In a palletizing robot this link joins a crank at the shoulder to the tail of the upper arm, parallel to the lower arm. The datum is the foot pin's centre, with z toward the top pin and x forward.

- Pins 1,250 mm apart.
- Each end turns on a sealed bearing 50 × 80 × 40 mm, centred in a fork 64 mm wide.
- With the arm stretched, the lower arm's root, 203 mm in radius, has its axis at x = 147, z = 470.
- With the arm folded, the elbow, 97 mm in radius, has its axis at x = 116, z = 771.
- Polyurethane buffers meet each end 56 mm in front of its pin.
- Pull of about 40 kN at full reach with the rated load; up to 131 kN either way at the drive's peak.
- Painted surroundings, indoor dust.
- 600 a year.

A straight link would run into the lower arm's root, which comes back to x = 147 − 203 = −56 mm. So the shank bows rearward. Its front edge lies near x = −100 mm and clears the root by about 43 mm.

The bow costs bending. The shank is 150 × 32 mm, with its middle 175 mm behind the pins. At 40 kN that gives 40,000 × 175 / 120,000 = 58 MPa, plus 8 MPa of pull. At the 131 kN peak it is about 220 MPa, so the ductile iron must be of a grade that yields above that.

Sand casting makes the bowed plate with its thicker eyes in one piece, laid flat, with 1.5° of draft and two round cores. The eyes are 56 mm wide, which leaves 4 mm each side in the forks, and 112 mm across to meet the buffers. Both are bored in one clamping, so their axes stay parallel. Each bearing is pressed against a shoulder. A 44 mm hole in the shank serves for lifting.

The model, in build123d:

```python
"""Drive link."""

import math
from collections import namedtuple
from functools import cache
from build123d import *

LOWER_ARM = 1250
DRAFT = 1.5
LEAD_IN = 1
EDGE_BREAK = 0.8
HOUSING_FIT = 0.045  # a P7 bore lies this much under the outer ring that is pressed into it
LINK_THICK = 32
LINK_OUTLINE = ((34, 30), (-30, 215, 150), (-98, 370, 150), (-102, 820, 60), (-60, 900, 60), (-52, 1010, 120), (38, 1225), (-30, 1282), (-250, 960, 200), (-250, 300, 200), (-32, -32))
LINK_HOLE = (-118, 948, 44)
FORK_BEARING = (50, 80, 40)
RING_LEAD_ANGLE = 20
FORK_R = 58
FORK_EYE_HALF = 28


def outline(points):
    """A face through (x, y) corners; a third number rounds that corner."""
    spots, turns = [Vector(p[0], p[1]) for p in points], []
    for k, (point, spot) in enumerate(zip(points, spots)):
        if len(point) < 3 or not point[2]:
            turns.append((spot,))
            continue
        back, on = (spots[k - 1] - spot).normalized(), (spots[(k + 1) % len(spots)] - spot).normalized()
        half = math.acos(back.dot(on)) / 2
        leg, rise = point[2] / math.tan(half), point[2] / math.sin(half) - point[2]
        turns.append((spot + back * leg, spot + (back + on).normalized() * rise, spot + on * leg))
    edges = []
    for turn, following in zip(turns, turns[1:] + turns[:1]):
        if len(turn) == 3:
            edges.append(Edge.make_three_point_arc(*turn))
        edges.append(Edge.make_line(turn[-1], following[0]))
    face = Face(Wire(edges))
    return face if face.normal_at().Z > 0 else -face


def facing(x, y, z, way):
    """The plane through a point that looks along way."""
    return Plane((x, y, z), x_dir=(0, 1, 0) if abs(way[0]) == 1 else (1, 0, 0), z_dir=way)


LEFT = (0, 1, 0)


def turned(profile, plane=Plane.XY):
    """A solid of revolution from (radius, height) corners, about the plane's normal."""
    with BuildPart() as part:
        with BuildSketch(Plane.XZ):
            add(outline(profile))
        revolve(axis=Axis.Z)
    return part.part if plane == Plane.XY else plane * part.part


def tube(bore, outside, z0, z1):
    return turned(((bore / 2, z0), (outside / 2, z0), (outside / 2, z1), (bore / 2, z1)))


def plate(points, y0, y1, edge=0, draft=0):
    """An (x, z) outline from y0 to y1, with rounded edges and draft from its middle."""
    with BuildPart() as part:
        with BuildSketch(Plane.XZ.offset(-(y0 + y1) / 2)):
            add(outline(points))
        extrude(amount=(y1 - y0) / 2, both=True, taper=draft)
        if edge:
            rims = part.edges().group_by(Axis.Y)
            fillet(rims[0] + rims[-1], edge)
    return part.part


def boss(x, z, radius, y0, y1, edge=0, parting=None):
    """A round boss along y, of that radius at both ends, with draft from the parting."""
    middle = (y0 + y1) / 2 if parting is None else parting
    belly = radius + math.tan(math.radians(DRAFT)) * max(y1 - middle, middle - y0)
    return turned(((0, y0), (radius, y0, edge), (belly, middle), (radius, y1, edge), (0, y1)), facing(x, 0, z, LEFT))


Pad = namedtuple("Pad", "plane size bores core holes spigot undercuts window rim", defaults=(0, (), None, (), None, (), None, None))


def hole_steps(holes):
    """(diameter, depth) from the mouth inward; a tap's drill goes three pitches deeper."""
    steps = [(holes.sink, holes.sunk)] * bool(holes.sunk) + [(holes.d, holes.depth)] * bool(holes.d)
    return steps + [(round(holes.d - holes.thread, 1), holes.depth + 3 * holes.thread)] * bool(holes.thread)


def stepped(steps, lead_in=0, above=0):
    """The room of a stepped hole under z = 0."""
    profile, top = [(0, above)], above
    for diameter, depth in steps:
        profile += [(diameter / 2, top), (diameter / 2, -depth)]
        top = -depth
    if lead_in:
        profile[1:2] = [(steps[0][0] / 2 + lead_in, 0), (steps[0][0] / 2, -lead_in)]
    return turned(profile + [(0, top)])


def hole_room(holes):
    room, radius = stepped(hole_steps(holes), holes.chamfer), holes.d / 2
    if holes.lead:
        room += turned(((0, 0), (radius + holes.lead * math.tan(math.radians(RING_LEAD_ANGLE)), 0), (radius, -holes.lead), (0, -holes.lead)))
    return room


def rim_chamfer(width, height, radius):
    """What a chamfer takes from the rim of a face at z = 0."""
    if width == 2 * radius:
        return turned(((radius - 2 * EDGE_BREAK, EDGE_BREAK), (radius + EDGE_BREAK, -2 * EDGE_BREAK), (radius + 4 * EDGE_BREAK, EDGE_BREAK)))
    with BuildPart() as part:
        for grow, taper, mode in ((EDGE_BREAK + 0.1, -45, Mode.ADD), (EDGE_BREAK, 45, Mode.SUBTRACT)):
            with BuildSketch(Plane.XY.offset(-2 * EDGE_BREAK)):
                RectangleRounded(width + 2 * grow, height + 2 * grow, radius + grow)
            extrude(amount=3 * EDGE_BREAK, taper=taper, mode=mode)
    return part.part


def machined(blank, pads):
    """The blank with the bores, holes and chamfers of its pads."""
    bores = [pad.plane * stepped(pad.bores + ((pad.core,) if pad.core else ()), LEAD_IN) for pad in pads.values() if pad.bores]
    bores += [pad.plane * tube(0, diameter, -bottom, -top) for pad in pads.values() for diameter, top, bottom in pad.undercuts]
    bores += [pad.plane * rim_chamfer(*pad.rim) for pad in pads.values() if pad.rim]
    patterns = [(pad.plane.offset(-holes.below), holes.points, hole_room(holes)) for pad in pads.values() for holes in pad.holes]
    with BuildPart() as part:
        add(blank)
        if bores:
            add(bores, mode=Mode.SUBTRACT)
        if patterns:
            add([plane.location * Pos(*point) * hole for plane, points, hole in patterns for point in points], mode=Mode.SUBTRACT)
    return part.part


def with_backs(pads, width):
    """The pads of eyes, and the faces behind them."""
    return {**pads, **{f"{name} back": Pad(pad.plane.offset(-width).reverse(), pad.size, rim=pad.rim) for name, pad in pads.items()}}


def fork_eye_pad(x, z, half):
    """The seat of a sealed SL04 5010 bearing, which is pressed in against a shoulder."""
    return Pad(facing(x, half, z, LEFT), 2 * FORK_R - 4, ((FORK_BEARING[1] - HOUSING_FIT, half + FORK_BEARING[2] / 2), (FORK_BEARING[1] - 6, 2 * half + 1)))


DRIVE_LINK_PADS = with_backs({"foot": fork_eye_pad(0, 0, FORK_EYE_HALF), "top": fork_eye_pad(0, LOWER_ARM, FORK_EYE_HALF)}, 2 * FORK_EYE_HALF)


@cache
def drive_link_casting():
    x, z, d = LINK_HOLE
    with BuildPart() as part:
        add(plate(LINK_OUTLINE, -LINK_THICK / 2, LINK_THICK / 2, 7, DRAFT))
        for end in (0, LOWER_ARM):
            add(boss(0, end, FORK_R - 2, -FORK_EYE_HALF, FORK_EYE_HALF))
        add(turned(((0, -20), (d / 2 + 3, -20), (d / 2, 0), (d / 2 + 3, 20), (0, 20)), facing(x, 0, z, LEFT)), mode=Mode.SUBTRACT)  # lifting eye
    return part.part


@cache
def make_drive_link():
    return machined(drive_link_casting(), DRIVE_LINK_PADS)


result = make_drive_link()
```
